A drill rig stands on two folding support arms, hinged to the front of its welded upper frame. This part ties the frame's two side plates together there and takes the bending that the arms bring in.

- Side plates: inner faces 262 mm either side of the centre line.
- Deck: its underside is the height datum. The part is welded under it, just behind the deck's front edge.
- Each side plate has a 20 mm doubler inside, which ends against this part's front face.
- Level corner gussets, 12 mm thick with 115 mm legs, will be welded to its front face along its upper and lower edges.
- Load: 10 kN upward at each foot, 859 mm from the centre line, both at once.
- Outdoors, painted, with shaking from a rock hammer.
- 40 a year.

Each foot acts 859 - 262 = 597 mm outside the side plate, so both ends see 6 kN m, and the moment is constant between them. That calls for depth, and for a section without holes.

I use a plain S355 plate, 524 mm long, 112 deep and 20 thick. Its section modulus is 20 × 112² / 6 = 41,800 mm³, which gives 143 MPa against a yield of about 350. At 10 mm thick it would see 285 MPa, with too little left for the weld ends and the shaking.

The plate is laser-cut to a rectangle. It fits between the side plates, so its ends can be welded to them, and its straight edges give the gussets a full-length seat. A hollow section would be lighter, but its thin front wall would have to take the gussets' pull across its thickness.

CAD program (OpenSCAD, mm):

```openscad
// Front member, drawn lying on its rear face: y is up, with the deck's underside at y = 0, and z points to the front.

$fn = 96;

CHEEK_IN = 262;
FRONT_MEMBER_T = 20;
FRONT_MEMBER_H = 112;  // it takes the 6 kN m of the stabilizers

module front_member() {
    translate([-CHEEK_IN, -FRONT_MEMBER_H, 0])
        cube([2 * CHEEK_IN, FRONT_MEMBER_H, FRONT_MEMBER_T]);
}

front_member();
```
